Please design the upright that carries a birdhouse's porch rail; each porch has two. Use the post's single M3 floor hole as datum, with "out" meaning away from the house.

Three round bars of 6.35 mm pass in front of it, parallel to the house. Their centres are 12 mm out, at heights of 17, 33 and 49 mm above the floor. At both ends of the porch they turn back along the house into pockets on its end walls, which keep the rail from tipping and from being pushed inward. The floor ends 16 mm out. The top bar must not lift off.

The nest doors swing over the rail. Their lower edges sweep an arc of 120.5 mm radius about an axis 87.5 mm inward and 126 mm up, and nothing may enter it. The M3 screw has a 5.6 mm head and is driven from above.

Expect perching birds and the odd knock, in all weathers. 40,000 pieces a year.

The door's arc leaves little room above the top bar, so the post can't stand much higher than the rail. It rises on the house side of the bars, touching all three, and its top curls 180 degrees over the upper bar. The curl's inside radius is the bar's own, 3.2 mm. This holds the bar down, and its outside stays about 1 mm clear of the arc.

The foot is a flat strip with a 3.4 mm hole. The upright's face is 7.6 mm out from the hole, which leaves room for the screw head and a driver. A 7 mm heel behind the hole steadies the post against a push from outside. Alone, though, the post would bend for good at some 8.5 N on the top bar (12 × 1.2² / 6 = 2.9 mm³, times 145 MPa for half-hard 3003, over 49 mm), so harder knocks are left to the pockets at the bars' ends.

It is 12 mm wide aluminium 3003. At 1.2 mm it is still easy to curl. A progressive die makes foot and hook, and tumbling removes the burrs. The bars are welded on where they cross, and the whole rail is painted.

The part in CadQuery (millimetres):

```python
"""Rail post."""

import cadquery as cq

BAR_D = 6.35
BAR_Y = 241
BAR_Z = (17, 33, 49)
POST_T = 1.2
POST_W = 12
POST_SCREW_Y = 229
POST_HEEL = 7
M3_HOLE = 3.4

bar = POST_SCREW_Y - BAR_Y
top = BAR_Z[-1]
inner = BAR_D / 2
outer = inner + POST_T
bend = 2 * POST_T  # outside radius of the bend at the foot

result = (
    cq.Workplane("YZ")
    .moveTo(POST_HEEL, 0)
    .lineTo(bar + inner + bend, 0)
    .tangentArcPoint((bar + inner, bend), relative=False)
    .lineTo(bar + inner, top)
    .threePointArc((bar, top + inner), (bar - inner, top))
    .lineTo(bar - outer, top)
    .threePointArc((bar, top + outer), (bar + outer, top))
    .lineTo(bar + outer, bend)
    .tangentArcPoint((bar + inner + bend, POST_T), relative=False)
    .lineTo(POST_HEEL, POST_T)
    .close()
    .extrude(POST_W / 2, both=True)
    .cut(cq.Workplane("XY").circle(M3_HOLE / 2).extrude(POST_T))
)
```
